A scrubber's hinged upper shell is locked down at the rear by a hook on the lower body. This part hangs under the shell's steel tray and holds the pin that the hook catches. The datum is the tray's underside, midway between two M5 screws that stand 28 mm apart across the machine.

1. The pin is a bought shoulder screw with an M6 thread. Its axis runs lengthwise, 32.5 mm below the tray.
2. The hook pulls the pin down, 34 mm behind the screws.
3. The pin's seat is about 29 mm behind the screws, and must be adjustable by 3 mm to the front and rear, since the mouldings scatter.
4. If someone heaves at the shell's handle, the hook pulls with 300 N.
5. Damp; 1,000 a year.

The screws point up and the pin points back, so an angle bent from one piece of sheet joins them. The level leg is 40 mm deep and the upright one 42.5 mm high; both are 46 mm wide.

The pin goes through a 6.2 mm hole in the upright leg, with a nut on the other side. The M5 screws pass slots, 5.5 × 11.5 mm, which give the 3 mm each way.

Strength is decided beside the screw heads, where the slots leave 35 mm of width. The hook's 300 N acts about 29 mm behind that line: 8.8 N m in 3 mm sheet, or some 170 MPa. S235 holds that; 2 mm sheet would yield, at about 375 MPa. The piece is laser-cut, bent, tumbled and zinc plated.

The model, in OpenSCAD:

```openscad
// Keeper. y runs to the rear and z up; the brief's datum, midway between the screws on the tray's underside, is at (0, 312, 0).

$fn = 96;
eps = 0.1;

SIDES = [-1, 1];
CLEAR_5 = 5.5;
CLEAR_6 = 6.6;
LIGHT = 3;
LOCK_Z = 480;
HOOK_Y = 346;
HOOK_R = 28;
SHELL_Z0 = 542;
TRAY_Z = SHELL_Z0 - LIGHT;
KEEPER_SCREWS = [for (s = SIDES) [s * 14, 312]];

// the pin's place on the keeper
y = HOOK_Y - 5;
z = LOCK_Z + HOOK_R - 1.5 - TRAY_Z;

function arc(centre, r, from, to, steps = $fn / 4) =
    [for (i = [0 : steps])
        let (a = from + (to - from) * i / steps)
        centre + r * [cos(a), sin(a)]];

// The section of the bent sheet, in y and z: the inner radius is 1.25 t.
module folded(t) {
    inner = 1.25 * t;
    outer = inner + t;
    bend = [y - outer, -outer];
    polygon(concat(
        [[y, z - 10]],
        arc(bend, outer, 0, 90),
        [[y - 40, 0], [y - 40, -t]],
        arc(bend, inner, 90, 0),
        [[y - t, z - 10]]
    ));
}

// A slot w wide and h long, along y.
module slot(w, h) {
    hull()
        for (s = SIDES)
            translate([0, s * (h - w) / 2])
                circle(d = w);
}

difference() {
    rotate([90, 0, 90])
        linear_extrude(2 * 23, center = true)
            folded(LIGHT);

    // slots set the pin to the hook
    for (xy = KEEPER_SCREWS)
        translate([xy[0], xy[1], -LIGHT - eps])
            linear_extrude(LIGHT + 2 * eps)
                slot(CLEAR_5, CLEAR_5 + 6);

    translate([0, y + 1, z])
        rotate([90, 0, 0])
            cylinder(d = CLEAR_6 - 0.4, h = 11);
}
```
